- The foot support of an ankle therapy machine: it holds the heel in place and backs the whole foot, left or right.
- Datum: the outer heel end, at the back face.
- It stands on two spacers, 16 mm across and threaded M5, on the centre line at 107 and 199 mm.
- Straps pass on both sides, 104 mm apart.
- A soft cushion 10 mm thick lies inside, so nothing may stand proud of the floor.
- Load: the foot's 20 N, and a push of 154 N at 167 mm.
- The foot enters from above and in front, and the heel must not slide sideways or back.
- Bare skin touches it; it is wiped with disinfectant after each patient.
- 150 a year.

A heel cup is a deep curved shape that must be smooth for skin and cloth. That justifies a mould even for 150 a year, and ABS is stiff enough for a thin plate.

The plate is 277 × 100 mm, which stays clear of the straps, and symmetrical for either foot. It is 4 mm thick. Between the spacers, 92 mm apart, the push bends it with 154 × 60 × 32 / 92 = 3.2 N m. On 267 mm³ that is 12 MPa, a fraction of what ABS bears.

The cup's wall is 3 mm thick, with 1° of draft. It stands up to 76 mm high near the heel, slopes down to about 15 mm and ends 98 mm along, so the foot can come in from the front. The mould parts along this sloping rim, at the foot of its outer round, so the cup needs no slides. Two countersunk holes sink the screws below the cushion.

Both edges of the cup's rim have a round of 1 mm, for bare skin. Plain edges are sharp, and behind the heel, where the rim slopes down to the back, the inner one comes to about 55°. The mould half that shapes the inside forms both rounds. At the wall's front ends they stop 2 mm above the floor, which is 8 mm below the cushion's top and out of the foot's reach.

The part in FreeCAD (millimetres):

```python
"""Sole. z = 0 is its back; y runs toward the toes, and the outer heel end lies at y = -37."""

import math
import FreeCAD as App
import Part
from FreeCAD import Vector

SOLE_N, SOLE_T, SOLE_W, SOLE_ENDS, SOLE_RADII, CUP_WALL = -120, 4, 100, (-37, 240), (36, 38), 3
CUP_SIDE = [(-104, 59), (-43, -32), (-50, -42)]
STUD_T = (70, 162)
DRAFT = 1
SLOPE = math.tan(math.radians(DRAFT))
Z = Vector(0, 0, 1)


def near(edges, *points):
    """The edge nearest to each point."""
    return [min(edges, key=lambda e: e.distToShape(Part.Vertex(p))[0]) for p in points]


def sole_outline(inset, z):
    heel, toe = SOLE_RADII
    heel_x, heel_y = SOLE_W / 2 - heel, SOLE_ENDS[0] + heel
    toe_x, toe_y = SOLE_W / 2 - toe, SOLE_ENDS[1] - toe
    arcs = [
        Part.makeCircle(heel - inset, Vector(-heel_x, heel_y, z), Z, 180, 270),
        Part.makeCircle(heel - inset, Vector(heel_x, heel_y, z), Z, 270, 360),
        Part.makeCircle(toe - inset, Vector(toe_x, toe_y, z), Z, 0, 90),
        Part.makeCircle(toe - inset, Vector(-toe_x, toe_y, z), Z, 90, 180),
    ]
    edges = []
    for arc, following in zip(arcs, arcs[1:] + arcs[:1]):
        start = arc.valueAt(arc.LastParameter)
        end = following.valueAt(following.FirstParameter)
        edges += [arc, Part.makeLine(start, end)]
    return Part.Wire(edges)


SOLE_OUTSIDE, SOLE_INSIDE = (0, 0, 3), (CUP_WALL, SOLE_T, 1.5)


def sole_block(inset, z, edge):
    """The heel cup's outer or inner wall, with draft, from z up."""
    block = Part.makeLoft([sole_outline(inset, z), sole_outline(inset - 80 * SLOPE, z + 80)], True, True)
    return block.makeFillet(edge, [e for e in block.Edges if e.CenterOfMass.z < z + 1])


def below_rim():
    """All that lies under the rim of the heel cup."""
    rim, heel, toe = [(t, n - SOLE_N) for n, t in CUP_SIDE], SOLE_ENDS[0] - 30, SOLE_ENDS[1] + 30
    side = [(heel, -30), (toe, -30), (toe, SOLE_T), (rim[0][0] + 2, SOLE_T), *rim, (heel, rim[-1][1])]
    points = [Vector(-SOLE_W, y, z) for y, z in side]
    below = Part.Face(Part.makePolygon(points + points[:1])).extrude(Vector(2 * SOLE_W, 0, 0))
    return below.makeFillet(5, near(below.Edges, Vector(0, *rim[0]), Vector(0, *rim[1])))


RIM_ROUND, ROUNDS_FROM = 1, SOLE_T + 2  # the rounds start just above the fillet at the wall's foot, well below the cushion's top
ABOVE = Part.makeBox(400, 400, 100, Vector(-200, -100, ROUNDS_FROM))


def rounded_wall(cup):
    """The cup's wall from ROUNDS_FROM up, with both edges of its rim rounded for bare skin."""
    top = CUP_SIDE[1][0] - SOLE_N
    wall = cup.common(ABOVE)
    # Picked behind and before the heel's wall, each round runs on along its whole edge
    return wall.makeFillet(RIM_ROUND, near(wall.Edges, *[Vector(0, SOLE_ENDS[0] + y, top) for y in (-10, 10)]))


sole = sole_block(*SOLE_OUTSIDE)
sole = sole.cut(sole_block(*SOLE_INSIDE))
sole = sole.common(below_rim()).removeSplitter()
# The rounded wall takes the plain one's place
wall = rounded_wall(sole)
sole = sole.cut(ABOVE).fuse(wall).removeSplitter()
for t in STUD_T:
    sole = sole.cut(Part.makeCylinder(5.3 / 2, SOLE_T, Vector(0, t, 0)))
    sole = sole.cut(Part.makeCone(5.6, 0, 5.6, Vector(0, t, SOLE_T), -Z))

result = sole
Part.show(result)
```
